This part carries a lift motor in a drone's boom and passes the tail's load around it. The datum is where the motor's upright axis crosses the boom's axis. The motor, 54 mm across, hangs from a face 9 mm above the datum by four M4 screws on a 30 mm circle. A carbon tube with a 17 mm square bore ends 37 mm ahead, and an aluminium socket with a 17 mm round bore begins 37 mm behind. The boom's shell leaves 21 mm above the datum. The motor lifts with 95 N; at 35 m/s, the tail instead presses down with 27.5 N, 433 mm behind. A tail lead 3 mm thick must pass over the motor and into the socket. The motor's axis must stay upright. We need 240 a year.

Two tubes must join across a motor that fills the space between them, so the part is a bridge: a 9 mm plate over the motor, with a foot at each end that comes down past the tubes' axis. A 57 mm round clearance leaves 1.5 mm around the motor and makes the feet 8.5 mm thick at the middle.

The tail's moment governs. At the plate's narrow front, 27.5 N × 0.46 m over about 300 mm³ gives 42 MPa. That is near the strength of sintered nylon, beside a hot motor, but little for 7075 aluminium, milled from a block.

The front spigot is 16.9 mm square, so the tube itself keeps the motor upright. The rear one is round to suit its socket. Both are 28 mm long for bonding, with chamfered ends.

A groove 6 mm wide and 1.5 mm deep takes the lead over the motor. It drops through a slot of the same width, which runs out along the top of the rear spigot.

CAD program (FreeCAD, mm):

```python
"""Rear mount."""

import math
import FreeCAD as App
import Part
from FreeCAD import Vector

BOOM_Z = -26
LEAD_IN = 0.6
BOOM_TUBE = (20, 17)
TUBE_CORNER = (2, 1)
MOUNT_TOP, MOUNT_T, MOUNT_D, MOUNT_W, MOUNT_FOOT, MOUNT_REACH, MOUNT_SPIGOT = -8, 9, 40, 26, -11, 37, 28
MOUNT_SLOT, MOUNT_SLOT_X, MOUNT_SLOT_Z, MOUNT_GROOVE = 6, 21, -2, 1.5  # the way of the tail's lead
MOTOR_Z = MOUNT_TOP - MOUNT_T
MOTOR_D = 54
MOTOR_PCD = 30


def block(x0, x1, y0, y1, z0, z1):
    return Part.makeBox(x1 - x0, y1 - y0, z1 - z0, Vector(x0, y0, z0))


def square_on(circle):
    return [(sx * circle / 8 ** 0.5, sy * circle / 8 ** 0.5) for sx in (1, -1) for sy in (1, -1)]


def mount_body(z0, z1):
    body = Part.makeCylinder(MOUNT_D / 2, z1 - z0, Vector(0, 0, z0))
    body = body.fuse(block(-MOUNT_REACH, MOUNT_REACH, -MOUNT_W / 2, MOUNT_W / 2, z0, z1)).removeSplitter()
    corners = []
    for e in body.Edges:
        c = e.CenterOfMass
        if abs(math.hypot(c.x, c.y) - MOUNT_D / 2) < 0.01 and abs(abs(c.y) - MOUNT_W / 2) < 0.01:
            corners.append(e)
    return body.makeFillet(6, corners)


def spigot(way):
    """Round for the tail's socket, square for the boom's tube."""
    size = BOOM_TUBE[1] - 0.1
    end = way * (MOUNT_REACH + MOUNT_SPIGOT)
    if way > 0:
        shape = Part.makeCylinder(size / 2, MOUNT_SPIGOT, Vector(MOUNT_REACH, 0, 0), Vector(1, 0, 0))
    else:
        shape = block(end, -MOUNT_REACH, -size / 2, size / 2, -size / 2, size / 2)
        long_edges = [e for e in shape.Edges if abs(e.Length - MOUNT_SPIGOT) < 0.01]
        shape = shape.makeFillet(TUBE_CORNER[1] + 0.5, long_edges)
    return shape.makeChamfer(LEAD_IN, [e for e in shape.Edges if abs(e.CenterOfMass.x - end) < 0.01])


ways = (1, -1)

top, under = MOUNT_TOP - BOOM_Z, MOTOR_Z - BOOM_Z
part = mount_body(MOUNT_FOOT, top)
motor_room = Part.makeCylinder((MOTOR_D + 3) / 2, under + 20, Vector(0, 0, -20))
motor_room.rotate(Vector(0, 0, 0), Vector(0, 0, 1), 90)  # keeps the seam clear of the feet
part = part.cut(motor_room)
for way in ways:
    part = part.fuse(spigot(way)).removeSplitter()
for x, y in square_on(MOTOR_PCD):
    part = part.cut(Part.makeCylinder(2.25, top - under + 2, Vector(x, y, under - 1)))

# the tail's lead lies in a groove over the motor, and drops through a slot into the rear spigot
part = part.cut(block(-MOUNT_REACH, MOUNT_REACH, -MOUNT_SLOT / 2, MOUNT_SLOT / 2, top - MOUNT_GROOVE, 30))
r = MOUNT_SLOT / 2
x0, x1 = MOUNT_SLOT_X + r, MOUNT_SLOT_X + 60
a = Vector(x0, r, MOUNT_SLOT_Z)
b = Vector(x0, -r, MOUNT_SLOT_Z)
c = Vector(x1, -r, MOUNT_SLOT_Z)
d = Vector(x1, r, MOUNT_SLOT_Z)
slot = Part.Wire([
    Part.Arc(a, Vector(MOUNT_SLOT_X, 0, MOUNT_SLOT_Z), b).toShape(),
    Part.LineSegment(b, c).toShape(),
    Part.LineSegment(c, d).toShape(),
    Part.LineSegment(d, a).toShape(),
])
part = part.cut(Part.Face(slot).extrude(Vector(0, 0, 30)))

result = part.removeSplitter()
Part.show(result)
```
